Floor plate of a household cleaning station. Datum: x from the centre plane, y rearward from the front face, z up from the floor; mm.

- Side walls: inner faces x ±202; pilots for 3.5 screws at (±197.5, 60) and (±197.5, 215), undersides z 6. Rear cover: inner face y 262.
- Deck with electrics, under 1 kg: underside z 137, holes at (±191, 100), (±100, 250).
- Docking bay: lugs at (±150, 160), underside z 30; its floor's underside is at z 9.2 near y 40.
- Four pumps in soft sleeves, 32.3 diameter, standing at z 6; x −20, 14, 48, 82, y 231.
- Mains dryer, 76 × 56, centred at (−102, 208.5). Pump leaks must not reach it. Its air duct runs along the bay's back: x −62 to 50, y 180.5 to 198.5, z 54.5 to 75.5.
- Ramp: tongues at x ±(60 to 100), z 0 to 2.9, to y 56, with windows x ±(74 to 86), y 37 to 42. It pulls off by hand at about 40 N.
- 100,000 a year.

Pumps, a mains dryer and a removable ramp all meet in this plate, so one moulding in flame-retardant ABS locates them all. The plate is 3 mm thick at z 3 to 6. Ribs 2 mm wide carry it on the floor and leave room for the ramp's tongues beneath.

Above each tongue, two slots free a finger 12 mm wide and 34 mm long. Its 0.9 mm barb drops into the tongue's window and rides out under a pull.

The deck stands on four tapered posts, 14 mm at the root. They are cored from below to leave walls of about 2 mm, since solid posts would sink and cool slowly. The top 13.5 mm holds the screw's pilot and is not cored; at full width it would be 4.5 mm thick round the pilot. So the posts step in above z 125.5, to 7.6 mm diameter at the top, which leaves 2.4 mm there. Cups with a 31.5 mm bore squeeze the pump sleeves by 0.8 mm, so the pumps need no screws.

A wall at x −60 rises to z 112 between pumps and dryer, from y 200.5 to 257. Ahead of that it stops at z 53 to let the air duct through; a part that stopped at z 26 would leave 28.5 mm open to spray under the duct. At its foot it stands 0.5 mm from the bay's back.

The rest of the opening is for the neighbours to close. The bay's designer is asked for a rib on the bay's back, 1.5 mm thick, at x −58 to −56.5, y 180.5 to 205 and z 76 to 112, which laps the wall by over 3 mm. Slits of 1.5 to 2.6 mm stay below and behind the duct, so its designer is asked to let the foam seal between duct and dryer stand out 4 mm on those two sides instead of 1. Without the rib and the wider seal, spray from a pump can still reach the dryer.

Three 6 mm holes on the pump side let a leak out into pockets between the floor ribs. Closed all round, these would hold only about 22 mL, so the rib at y 238 has gaps 10 mm wide at x 0 and x 80. The rear cover's lower edge behind them stands on the floor too; its designer is asked for gaps 10 mm wide and 3 mm high at the same places, without which a larger leak stays in the station.

Water can also run round the ends of the wall, and a puddle on plastic stands about 3 mm deep, which would top a ledge of 2.5 mm. The ledge round the dryer is therefore 4 mm high, which keeps its front corner 0.5 mm below the docking bay, whose underside is at z 10.5 there. A ledge 2 mm thick would stand only 0.2 mm from the wall, too thin a gap for mould steel; on that side it is 1.2 mm thick, which leaves 1 mm.

CAD program (FreeCAD, mm):

```python
"""Base."""

from math import radians, tan

import FreeCAD as App
import Part
from FreeCAD import Vector

DRAFT = 0.5
WALL, THIN, PANEL = 2.5, 2, 3
STRETCH = 0.975
PILOT = {2.2: 1.75, 2.9: 2.3, 3.5: 2.8}  # thread-forming screws
CLEAR = {2.2: 2.5, 2.9: 3.2, 3.5: 3.9}
BOSS = {2.2: 4.8, 2.9: 6.4, 3.5: 7.6}
PILOT_DEPTH = {2.2: 8.4, 2.9: 8.6, 3.5: 11.6}
SLEEVE_T = 2
SLEEVE_H = 9
SIDES = (1, -1)
HALF = 205
DEPTH = 265
REAR_R = 20
JAMB_Y = 32
MOUTH_HALF = 180
BAY = ((MOUTH_HALF, JAMB_Y + WALL), (MOUTH_HALF, 100), (165, 135), (62, 178))  # half of its plan
BAY_FLOOR = 11.7
LINER_LUG_Z = (30, 33)
BASE_Z = (3, 6)
STATION_DECK_Z = 137
DECK_POSTS, LINER_SCREW, RAMP_TONGUE = ((191, 100), (100, 250)), (150, 160), (60, 100, 56)
RAMP_CATCH = (74, 86, 37, 42)
WALL_SCREW_X = 197.5
BOTTOM_SCREWS_Y = (60, 215)
STATION_PUMPS = [(-20 + 34 * k, 231) for k in range(4)]
STATION_PUMP_D = 28
DRYER, DRYER_SIZE = (-102, 208.5), (76, 56, 100)
AIR_DUCT_DEPTH = 18
AIR_DUCT_Z = (54.5, 75.5)
SPLASH_WALL_X = -60
SPLASH_WALL_TOP = 112


def pair(*points):
    """Each point and its mirror image in x."""
    return [(s * p[0], *p[1:]) for p in points for s in SIDES]


def lean(height, slope=DRAFT):
    return height * tan(radians(slope))


def box(x0, x1, y0, y1, z0, z1):
    return Part.makeBox(x1 - x0, y1 - y0, z1 - z0, Vector(x0, y0, z0))


def both(*shapes):
    """Each shape and its mirror image in x."""
    return [q for s in shapes for q in (s, s.mirror(Vector(0, 0, 0), Vector(1, 0, 0)))]


def tapered_box(x0, x1, y0, y1, start, end, slope=DRAFT):
    """A block that narrows by the draft from start to end; a negative slope widens it."""
    wires = []
    for z, i in ((start, 0), (end, lean(abs(end - start), slope))):
        wires.append(Part.makePolygon([
            Vector(x0 + i, y0 + i, z),
            Vector(x1 - i, y0 + i, z),
            Vector(x1 - i, y1 - i, z),
            Vector(x0 + i, y1 - i, z),
            Vector(x0 + i, y0 + i, z),
        ]))
    return Part.makeLoft(wires, True, True)


def cones(diameter, centres, start, end, slope=DRAFT):
    """Round pegs that narrow by the draft from start to end."""
    height = abs(end - start)
    way = Vector(0, 0, 1 if end > start else -1)
    return [Part.makeCone(diameter / 2, diameter / 2 - lean(height, slope), height, Vector(x, y, start), way)
            for x, y in centres]


def cylinders(diameter, centres, start, end):
    return [Part.makeCylinder(diameter / 2, end - start, Vector(x, y, start)) for x, y in centres]


def pump_seats(body, diameter, centres, floor):
    """Cups that grip the pumps' rubber sleeves."""
    bore = (diameter + 2 * SLEEVE_T) * STRETCH + 0.3
    body = body.fuse(cones(bore + 2 * THIN, centres, floor, floor + SLEEVE_H, 1)).removeSplitter()
    return body.cut(cones(bore, centres, floor + SLEEVE_H, floor, 1))


def bosses(body, centres, root, top, screw, core=None):
    """Screw bosses with a pilot and its lead-in; tall ones are cored from the face at core."""
    body = body.fuse(cones(BOSS[screw] + 2 * lean(top - root, 0.6), centres, root, top, 0.6)).removeSplitter()
    body = body.cut(cones(PILOT[screw] + 0.08, centres, top, top - PILOT_DEPTH[screw], 0.7))
    body = body.cut(cones(PILOT[screw] + 0.8, centres, top, top - 0.5, 45))
    if core is not None:
        body = body.cut(cones(BOSS[screw] - 3 + 2 * lean(top - root), centres, core, top - (PILOT_DEPTH[screw] + 1.5)))
    return body


BAY_REAR = BAY[-1][1]
AIR_DUCT_Y = (BAY_REAR + WALL, BAY_REAR + WALL + AIR_DUCT_DEPTH)

low, top = BASE_Z
inset = PANEL + 0.3
posts = pair(*DECK_POSTS)

base = box(-HALF + inset, HALF - inset, JAMB_Y, DEPTH - inset, low, top)
rear_corners = [e for e in base.Edges
                if e.BoundBox.ZLength > 1 and e.BoundBox.XLength < 1 and e.BoundBox.YLength < 1
                and e.CenterOfMass.y > DEPTH / 2]
base = base.makeFillet(REAR_R - inset, rear_corners)

ribs = [box(-190, 190, y - 1, y + 1, 0, low) for y in (35, 80, 135, 190, 238)]
ribs += [box(x - 1, x + 1, 35, 238, 0, low) for x in (-178, -120, -40, 40, 120, 178)]
base = base.fuse(ribs).removeSplitter()
base = base.cut([box(x - 5, x + 5, 236, 240, 0, low) for x in (0, 80)])  # gaps that let a leak out to the rear

x0, x1, front, rear = RAMP_CATCH  # spring fingers; their barbs hold the ramp's tongues with some 40 N
base = base.cut(both(box(RAMP_TONGUE[0] - 0.2, RAMP_TONGUE[1] + 0.2, JAMB_Y, RAMP_TONGUE[2], 0, low)))
base = base.cut(both(box(x0 - 2, x0, JAMB_Y - 1, rear + 24, low, top), box(x1, x1 + 2, JAMB_Y - 1, rear + 24, low, top)))
barbs = []
for side in SIDES:
    profile = [(front, low), (front + 2.2, low - 0.9), (rear - 0.7, low - 0.9), (rear, low), (front, low)]
    wire = Part.makePolygon([Vector(side * x0, y, z) for y, z in profile])
    barbs.append(Part.Face(wire).extrude(Vector(side * (x1 - x0), 0, 0)))
base = base.fuse(barbs).removeSplitter()

base = base.fuse(cones(14, posts, top, STATION_DECK_Z - 11.5)).removeSplitter()
base = base.cut(cones(10, posts, low, STATION_DECK_Z - 13.5))
base = bosses(base, posts, STATION_DECK_Z - 11.5, STATION_DECK_Z, 3.5)  # the posts step in round their pilots
base = bosses(base, pair(LINER_SCREW), top, LINER_LUG_Z[0], 3.5, core=low)

feet = [tapered_box(x - 1, x + 1, 36, 44, top, BAY_FLOOR - WALL + 0.05) for x in (-150, -50, 50, 150)]  # the liner's feet
base = base.fuse(feet).removeSplitter()
base = pump_seats(base, STATION_PUMP_D, STATION_PUMPS, top)

# the dryer's ledge is higher than a puddle, and thinner beside the splash wall to leave 1 for the mould's steel
dx, dy = DRYER_SIZE[0] / 2 + 0.1, DRYER_SIZE[1] / 2 + 0.1
ledge = tapered_box(DRYER[0] - dx - THIN, SPLASH_WALL_X - 2.7, DRYER[1] - dy - THIN, DRYER[1] + dy + THIN, top, top + 4)
ledge = ledge.cut(tapered_box(DRYER[0] - dx, DRYER[0] + dx, DRYER[1] - dy, DRYER[1] + dy, top, top + 4, -DRAFT))
base = base.fuse(ledge).removeSplitter()

splash_wall = tapered_box(SPLASH_WALL_X - 1.7, SPLASH_WALL_X + 1.7, AIR_DUCT_Y[1] + 2, DEPTH - 8, top, SPLASH_WALL_TOP)
base = base.fuse(splash_wall).removeSplitter()
low_wall = tapered_box(SPLASH_WALL_X - 1, SPLASH_WALL_X + 1, BAY_REAR + WALL + 0.5, AIR_DUCT_Y[1] + 3,
                       top, AIR_DUCT_Z[0] - 1.5)  # up to just under the air duct
base = base.fuse(low_wall).removeSplitter()

base = base.cut(cylinders(6, [(x, 204) for x in (-36, 30, 98)], low, top))  # a leak runs out here
base = base.cut(cylinders(CLEAR[3.5], pair(*[(WALL_SCREW_X, y) for y in BOTTOM_SCREWS_Y]), low, top))

result = base.removeSplitter()
Part.show(result)
```
